Fork trucks set stacks of concrete blocks on a two-strand chain conveyor. We need the member that runs along each side and carries the chain's slide track.

Heights are measured down from the chain's top, lengths from the first shaft.
- Shaft axes: at 0 and 2,098.7 mm, 68 mm down. Keep 110 mm clear of each axis.
- End plates: 12 mm thick, against the member's outer face, reaching 200 mm in from each axis, from 20 to 120 mm down.
- Track: a 45 x 20 mm bar on the inner face, its top 21 mm down.
- Legs: 60 mm wide, 100 mm long, centred at 608.7 and 1,808.7 mm, under the member.
- Ties: 50 mm square, on the inner face at the legs, 68 mm down.
- Truck guide, along one side only, to set the stacks down against: three arms 50 mm square, welded to the outer face, centred at 653.7, 1,223.7 and 1,793.7 mm, 80 mm down. They alone hold the guide up, and its top rail is 490 mm above them.

Two stacks of 1,035 kg, each 950 mm long, rest on the pair. The hall is damp and dusty. 40 a year.

The member needs flat sides for the end plates and track, and a flat underside for the legs. I use 60 x 120 x 5 mm rectangular tube in S235, sawn square and welded in.

Its top lies 10 mm under the chain's top. The 120 mm side then leaves 10 mm above and below each 100 mm end plate for a weld. At 1,838.7 mm long it stops 130 mm short of each shaft axis, so each end plate laps it by 70 mm.

One side carries 5.1 kN over each 950 mm stack, or 5.3 N/mm. Between legs 1,200 mm apart that gives 5.3 x 1,200² / 8 = 0.95 kNm and about 19 MPa. The low stress leaves room for a stack that is set down hard.

That sum leaves out the truck guide. A truck can press its stack against the top rail with about 4 kN before the stack slides on the forks, at a friction of 0.4. Halfway between the legs that bends the beam sideways by 4 x 1.2 / 4 = 1.2 kNm, about 36 MPa, and twists it by 4 x 0.49 = 2.0 kNm, at most 31 MPa. The closed tube takes both, but its flat side does not. If one arm takes the whole push, the 5 mm wall yields round it at about 1.4 kNm, by the yield-line sum for a 50 mm arm on a 120 mm side. So each arm needs a 90 x 90 x 10 mm plate between it and the beam, centred on the beam's height and welded all round, and must be 10 mm shorter. The wall then holds about 4 kNm, and the arm bends first.

There are no holes, so the saw is the only machine it sees before welding.

The model, in build123d:

```python
"""Loading beam.

Z runs along the conveyor from the beam's first end, 130 mm past the first shaft's axis.
Y points up, from the beam's middle, 70 mm under the chain's top.
"""

import math
from collections import namedtuple
from functools import cache
from build123d import *

Y = Vector(0, 1, 0)
Z = Vector(0, 0, 1)
GREY = "#75757b paint"
Section = namedtuple("Section", "type w h wall")
RHS60X120 = Section("box", 60, 120, 5)
SHAFT = 40
Key = namedtuple("Key", "w h length depth")  # DIN 6885 A; depth: in the shaft
LONG_KEY = Key(12, 8, 63, 5)
Hub = namedtuple("Hub", "bore d key screw screw_z")  # the set screw's size, and its place from the key's middle
Sprocket = namedtuple("Sprocket", "teeth pitch tip width depth pins hub")  # ISO 606; tip radius, tooth width and depth; its chain's width over the pins
Z13 = Sprocket(13, 25.4, 57, 15, 18, 36.1, Hub(SHAFT, 70, LONG_KEY, (8, 16), 24))


def whole_links(s, near):
    """The centres next to near at which an even number of links closes round two of these sprockets."""
    return (2 * round(near / s.pitch + s.teeth / 2) - s.teeth) * s.pitch / 2


CONV_BEAM = RHS60X120
CONV_END = 130
LINK_CENTRES = whole_links(Z13, 240)
Conveyor = namedtuple("Conveyor", "top sections legs rail motor")
INFEED = Conveyor(800, ((5930, 7620), (7620 + LINK_CENTRES, 9960)), (6110, 7160, 8470, 9670), 150, 7450)
PIECES, MAKERS = {}, {}
ON_BASE = (Align.CENTER, Align.CENTER, Align.MIN)


def title(make):
    return make.__name__[5:].replace("_", " ").capitalize()


def listed(entry):
    def register(make):
        PIECES[title(make)] = {**entry, "folder": make.__name__[5:]} if "bought" not in entry else entry
        MAKERS[title(make)] = cache(make)
        return MAKERS[title(make)]
    return register


def made(finish=GREY, material="mild steel S235"):
    """Lists a piece that the shop makes."""
    return listed({"material": material, "finish": finish})


def rod(d, length, place, mode=Mode.ADD):
    with Locations(place):
        Cylinder(d / 2, length, align=ON_BASE, mode=mode)


def drill(holes):
    for hole in holes:
        place = Plane(hole.at, z_dir=hole.along).location
        rod(hole.d, hole.depth, place, Mode.SUBTRACT)
        if hole.blind:
            rod(hole.d - hole.pitch, hole.depth + 3 * hole.pitch, place, Mode.SUBTRACT)


def bar(section, length, start=0, end=0, holes=(), keyways=()):
    """A sawn length along Z. start, end: mitres across its width. keyways: (middle, key), on +Y."""
    kind, w, h, wall = section
    slopes = [math.tan(math.radians(a)) for a in (start, end)]
    spare = w * max(map(abs, slopes))
    with BuildPart() as piece:
        with BuildSketch(Plane.XY.offset(-spare)) as outline:
            if kind == "box":
                RectangleRounded(w, h, 2 * wall)
                RectangleRounded(w - 2 * wall, h - 2 * wall, wall, mode=Mode.SUBTRACT)
            elif kind == "rect":
                Rectangle(w, h)
            elif kind == "channel":
                Polygon((-w / 2, 0), (w / 2, 0), (w / 2, h), (w / 2 - wall, h), (w / 2 - wall, wall), (wall - w / 2, wall), (wall - w / 2, h), (-w / 2, h), align=None)
            elif kind == "angle":
                Polygon((0, 0), (w, 0), (w, wall), (wall, wall), (wall, h), (0, h), align=None)
            else:
                Circle(w / 2)
                if wall:
                    Circle(w / 2 - wall, mode=Mode.SUBTRACT)
        extrude(outline.sketch, length + 2 * spare)
        if spare:
            split(bisect_by=Plane((0, 0, 0), z_dir=(-slopes[0], 0, 1)), keep=Keep.TOP)
            split(bisect_by=Plane((0, 0, length), z_dir=(-slopes[1], 0, 1)), keep=Keep.BOTTOM)
        drill(holes)
        for z, k in keyways:
            with BuildSketch(Plane((0, w / 2 - k.depth, z), x_dir=Z, z_dir=Y)) as pocket:
                SlotOverall(k.length, k.w)
            extrude(pocket.sketch, k.h, mode=Mode.SUBTRACT)
    piece.part.stock = dict(section=section, length=length, mitres=(start, end), holes=holes, keyways=keyways)
    return piece.part


def beam_length(section):
    return section[1] - section[0] - 2 * CONV_END


@made()
def make_loading_beam():
    return bar(CONV_BEAM, beam_length(INFEED.sections[1]))


result = make_loading_beam()
```
